Needed: 4,000 a year, four for each racing quadcopter. An arm holds one motor and is gripped at its root between two flat plates. Datum: motor axis, X outward along the arm, Y across it.

- One part must serve all four corners, two of them turned over.
- M3 bolts pass through the root at (-69, 0) and (-84.3, -5.6). The plates grip it out to about 4 mm beyond the first.
- The neighbouring arm's root is a mirror image across a line through (-94.6, 0), at 54.5 degrees to X. Either arm must slide out alone.
- The motor is up to 29 mm across, with M3 holes on 16 x 16 or 16 x 19 mm, set at 45 degrees to the arm. Keep 6 mm clear at its axis for the shaft's end.
- Lift at the motor: 10 N.
- The arm must meet an obstacle before the motor does, but reach no more than 35 mm past the motor axis.
- Bare circuit boards stand close to the root and must not short on it.

The arm is a flat cantilever, so I rout it from phenolic laminate, which insulates, with the fibres along the shank. A flat piece with plain holes works either way up.

The worst section is at the first bolt hole. 10 N at 69 mm over 8.8 mm of net width and 4 mm of thickness gives 29 MPa, about half of the 60 I allow. The shank is 12 mm wide.

The motor pad is four round lobes joined by waists. Radial slots 3.2 mm wide take both hole patterns, and about 3 mm of material stays on either side of them, toward the edge and toward the 7 mm shaft hole. The shank flares into the pad with a 12 mm radius.

Beyond the motor a rounded tip reaches 26 mm, past the motor's 14.5 mm radius, and a window lightens it. The root stops 0.2 mm short of the mirror line, so the two arms never bind. A hard knock on the tip will break this laminate.

The model, in FreeCAD:

```python
"""Arm, with the motor axis at the origin, X toward the tip and one face at Z = 0.

MOTOR, LINK_X, POST_Y and the root's corners are given in the frame's plan, from the frame's centre: x to the left, y toward the tail. on_arm() brings them to the motor axis.
"""

import math
import FreeCAD as App
import Part
from FreeCAD import Vector

ARM_T = 4
M3_CLEAR = 3.2
CORNER_R, BLEND_R = 1.2, 2
MOTOR = (77, 78.5)
ARM_ANGLE = 35.5
ARM_W = 12
NUT_REACH = 69
SHAFT_HOLE_D = 7
MOTOR_PITCH = (16, 19)  # motors 2204 to 2306: M3 on 16 x 16 or 16 x 19
LOBE_AT, LOBE_R = 6.7, 4.6
WAIST_R = 4.5
NECK_X, NECK_R = -14.5, 12
TIP_ROOT, TIP_BELLY, TIP_X, TIP_R = (9, 9.7), (19, 6.2), 27.5, 3
TIP_WINDOW = [(9, 0), (13.4, -3.9), (22, 0), (13.4, 3.9)]
ROOT_X, ROOT_Y, ROOT_R = 17.5, 21, 3
ROOT_TOE_X, ROOT_HEEL = 7, (0.2, 27)  # the two roots of an end lie side by side, just clear of each other
LINK_X = 11.6
POST_Y = 25


def step(point, length, angle):
    """The point that lies length away from point, at that angle."""
    return (point[0] + length * math.cos(math.radians(angle)), point[1] + length * math.sin(math.radians(angle)))


def along(point, origin, angle):
    """How far point lies from origin in that direction."""
    return (point[0] - origin[0]) * math.cos(math.radians(angle)) + (point[1] - origin[1]) * math.sin(math.radians(angle))


def tangent_point(centre, radius, point, side):
    """Where a line from point touches the circle."""
    toward = math.degrees(math.atan2(point[1] - centre[1], point[0] - centre[0]))
    return step(centre, radius, toward + side * math.degrees(math.acos(radius / math.dist(centre, point))))


NUT = step(MOTOR, -NUT_REACH, ARM_ANGLE)
POST = (LINK_X, POST_Y)
SIDES = (1, -1)


def beside_arm(past_nut, across):
    """A point of the frame's plan, measured along and across the arm from its first bolt hole."""
    return step(step(NUT, past_nut, ARM_ANGLE), across, ARM_ANGLE + 90)


def arm_edge(across, x=None, y=None):
    """Where a line that runs beside that arm's centre line reaches x or y."""
    start, slope = beside_arm(0, across), math.tan(math.radians(ARM_ANGLE))
    return (x, start[1] + (x - start[0]) * slope) if y is None else (start[0] + (y - start[1]) / slope, y)


def on_arm(point):
    """A point of the plan in the arm's own coordinates."""
    return (along(point, MOTOR, ARM_ANGLE), along(point, MOTOR, ARM_ANGLE + 90))


def upright_edges(solid):
    return [e for e in solid.Edges if e.BoundBox.ZLength > ARM_T / 2]


def corner_near(solid, point):
    """The upright edge nearest to point."""
    target = Vector(*point, ARM_T / 2)
    return min(upright_edges(solid), key=lambda e: e.CenterOfMass.distanceToPoint(target))


def arc(a, b, c):
    return Part.Arc(Vector(*a), Vector(*b), Vector(*c)).toShape()


def line(a, b):
    return Part.makeLine(Vector(*a), Vector(*b))


def plate(edges):
    """A plate of the arm's thickness, with those edges, in order, as its outline."""
    return Part.Face(Part.Wire(edges)).extrude(Vector(0, 0, ARM_T))


half = ARM_W / 2
root = [
    (*arm_edge(half, x=ROOT_HEEL[0]), CORNER_R),
    (*ROOT_HEEL, CORNER_R),
    (ROOT_TOE_X, ROOT_Y, ROOT_R),
    (ROOT_X, ROOT_Y, ROOT_R),
    (*arm_edge(-half, x=ROOT_X), BLEND_R),
]
shank = [(*on_arm((x, y)), radius) for x, y, radius in root]

window = plate(Part.makePolygon([Vector(x, y) for x, y in TIP_WINDOW + TIP_WINDOW[:1]]).Edges)
window = window.makeFillet(CORNER_R, upright_edges(window))

flare = tangent_point((-LOBE_AT, LOBE_AT), LOBE_R, (NECK_X, half), -1)
waist_y = LOBE_AT + math.sqrt((LOBE_R + WAIST_R) ** 2 - LOBE_AT**2)
waist = Vector(LOBE_AT, LOBE_AT) + Vector(-LOBE_AT, waist_y - LOBE_AT).normalize() * LOBE_R
lobe_side = LOBE_AT + LOBE_R
lobe_mid = step((LOBE_AT, LOBE_AT), LOBE_R, 45)


def mount_side(side):
    """One side of the motor mount, from the tip's lobe to the neck."""
    return [
        arc((lobe_side, side * LOBE_AT), (lobe_mid[0], side * lobe_mid[1]), (waist.x, side * waist.y)),
        arc((waist.x, side * waist.y), (0, side * (waist_y - WAIST_R)), (-waist.x, side * waist.y)),
        arc((-waist.x, side * waist.y), (-LOBE_AT, side * lobe_side), (flare[0], side * flare[1])),
        line((flare[0], side * flare[1]), (NECK_X, side * half)),
    ]


# Motor mount, shank and root
shank_points = [(NECK_X, half)] + [c[:2] for c in shank] + [(NECK_X, -half)]
outline = [line((lobe_side, -LOBE_AT), (lobe_side, LOBE_AT))]
outline += mount_side(1)
outline += [line(a, b) for a, b in zip(shank_points, shank_points[1:])]
outline += reversed(mount_side(-1))

# Tip
tip = [line((TIP_ROOT[0], -TIP_ROOT[1]), TIP_ROOT)]
for side in SIDES:
    tip.append(arc((TIP_ROOT[0], side * TIP_ROOT[1]), (TIP_BELLY[0], side * TIP_BELLY[1]), (TIP_X, 0)))

arm = plate(outline).fuse(plate(tip)).removeSplitter()

corners = shank + [(TIP_X, 0, TIP_R)]
for side in SIDES:
    corners.append((NECK_X, side * half, NECK_R))
    corners.append((lobe_side, side * TIP_ROOT[1], BLEND_R))
for x, y, radius in corners:
    arm = arm.makeFillet(radius, [corner_near(arm, (x, y))])

# Motor slots
slot_in, slot_out, slot_r = MOTOR_PITCH[0] / 2, MOTOR_PITCH[1] / 2, M3_CLEAR / 2
slot = plate([
    line((slot_in, -slot_r), (slot_out, -slot_r)),
    arc((slot_out, -slot_r), (slot_out + slot_r, 0), (slot_out, slot_r)),
    line((slot_out, slot_r), (slot_in, slot_r)),
    arc((slot_in, slot_r), (slot_in - slot_r, 0), (slot_in, -slot_r)),
])
cuts = [window]
for i in range(4):
    cuts.append(slot.rotated(Vector(0, 0, 0), Vector(0, 0, 1), 45 + 90 * i))

cuts.append(Part.makeCylinder(SHAFT_HOLE_D / 2, ARM_T))
for point in (on_arm(NUT), on_arm(POST)):
    cuts.append(Part.makeCylinder(M3_CLEAR / 2, ARM_T, Vector(*point)))

result = arm.cut(cuts)
Part.show(result)
```
